Dirty water and air leave a scrubber's squeegee through a 28 mm port in a 5 mm steel bracket. We need the pipe end that takes the suction hose from there, 800 a year.

Measure from the port's centre on the bracket's top face. The hose has a rubber cuff for pipes of 38 to 40 mm, which must be pushed on 35 mm. It runs to a tank pipe whose lower end is 154 mm behind and 430 mm above, through a deck opening 82 to 180 mm behind. An actuator's eye, 24 mm in diameter, crosses the middle with its axis 7 mm behind and 60 mm above the port. The pipe stays on the bracket for life and always carries detergent and grit.

An upright pipe would run into the actuator's eye 48 mm above the plate, too low for the cuff and the hose behind it. Leaning it back 45° takes it under the eye with about 9 mm between them and points the hose toward the deck opening.

I saw it from 38 x 1.5 mm tube in stainless 304, since its inside can't be kept painted under grit and detergent. The foot is mitred at 45°, so it stands flat on the bracket as an oval of 38 by 54 mm. Its centre lies 3 mm behind the port's, and the whole port opens into it. A weld round the oval fixes and seals it.

Along its axis it is 90 mm long. The cuff takes the last 35 mm, and the shortest side still has 36 mm free below the cuff for the weld.

The model, in build123d:

```python
"""Suction stub. z is the pipe's axis, from the foot's centre, 3 mm behind the port's.
On the bracket z leans back 45 degrees from upright, and +y points back and down."""

from build123d import *

HOSE_D = 38
STUB_LONG = 90


def spot(point, normal=(0, 0, 1)):
    return Plane(point, z_dir=normal).location


def rod(start, end, d, mode=Mode.ADD):
    way = Vector(end) - Vector(start)
    with Locations(spot(start, way)):
        Cylinder(d / 2, way.length, align=(Align.CENTER, Align.CENTER, Align.MIN), mode=mode)


def disc(d, low, high, at=(0, 0), mode=Mode.ADD):
    rod((*at, low), (*at, high), d, mode)


with BuildPart() as stub:
    disc(HOSE_D, -HOSE_D, STUB_LONG)
    disc(HOSE_D - 3, -HOSE_D, STUB_LONG, mode=Mode.SUBTRACT)
    split(bisect_by=Plane((0, 0, 0), z_dir=(0, -1, 1)))

result = stub.part
```
